Each of three planet gears in a reduction stage spins on one of these, at up to about 600 rpm, on a needle cage of 50 × 58 × 25 mm.

The pin bridges a carrier. Measure from the inner face of the carrier's plate: the plate runs from 0 to −10 mm and has a 36 mm through hole. The carrier's own face is at 29.4 mm, with a 36 mm hole that runs 13.8 mm, right through to its back. Between the faces stand the cage and, against each face, a 1.5 mm thrust washer with a 50.4 mm bore.

At stall the gear pushes across the pin with 25.8 kN, tangentially, in either direction. Splashed gear oil must get to the needles. The plate goes on last. Make 4,500 a year.

The needles run straight on the pin, so it needs a hard race: case-hardening steel 16MnCr5, turned from bar, carburised and ground to 49.96 mm. The race is 29.4 mm long and fills the gap, with a shoulder at each carrier face.

The ends step down to the 36 mm seats. The carrier end is 36.05 mm for a press fit and 13 mm long, so it stays inside the carrier's back. The plate end is 35.96 mm, so the plate slips on last; it stops 0.5 mm inside the plate's outer face. Each end takes half the load: 12.9 kN on 36 × 8.5 mm is 42 MPa.

Oil enters an 8 mm hole from the plate end and leaves through a 4 mm cross hole in the middle of the race. That hole is set square to the load, on the unloaded side of the needles.

CAD program (CadQuery, mm):

```python
"""First planet pin."""

import cadquery as cq

RING_FOOT = 27
PLANETS = {1: 3, 2: 4}
PLANET_W = {1: 26, 2: 64}
PLANET_Z = {1: RING_FOOT, 2: 83.5}
PIN_D = {1: 50, 2: 70}
PIN_END_D = {1: 36, 2: 45}
WASHER_T, END_PLAY, PLATE_T, PIN_OIL_WAY, PIN_OIL_JET = 1.5, 0.2, 10, {1: 8, 2: 12}, 4
PIN_DEEP = {1: 13, 2: 14}
POST_END = {k: z - WASHER_T - END_PLAY for k, z in PLANET_Z.items()}
CARRIER_FACE = {k: z + PLANET_W[k] + WASHER_T + END_PLAY for k, z in PLANET_Z.items()}

PIN_SPAN = {k: CARRIER_FACE[k] - POST_END[k] for k in PLANETS}


def pin_outline(stage):
    span, end = PIN_SPAN[stage], PIN_END_D[stage]
    bottom, top = 0.5 - PLATE_T, span + PIN_DEEP[stage]
    r0, r1, r2 = (end - 0.04) / 2, (PIN_D[stage] - 0.04) / 2, (end + 0.05) / 2
    return [
        (0, bottom),
        (r0 - 1, bottom),
        (r0, bottom + 1),
        (r0, 0),
        (r1, 0),
        (r1, span),
        (r2, span),
        (r2, top - 1),
        (r2 - 1, top),
        (0, top),
    ]


def make_planet_pin(stage):
    span = PIN_SPAN[stage]
    pin = cq.Workplane("XZ").polyline(pin_outline(stage)).close().revolve(360, (0, 0, 0), (0, 1, 0))
    oil_way = (
        cq.Workplane("XY", origin=(0, 0, span / 2 + PIN_OIL_JET))
        .circle(PIN_OIL_WAY[stage] / 2)
        .extrude(-span)
    )
    # feeds the needles on their unloaded side
    jet = cq.Workplane("YZ", origin=(0, 0, span / 2)).circle(PIN_OIL_JET / 2).extrude(PIN_D[stage] / 2 + 6)
    return pin.cut(oil_way).cut(jet)


result = make_planet_pin(1)
```
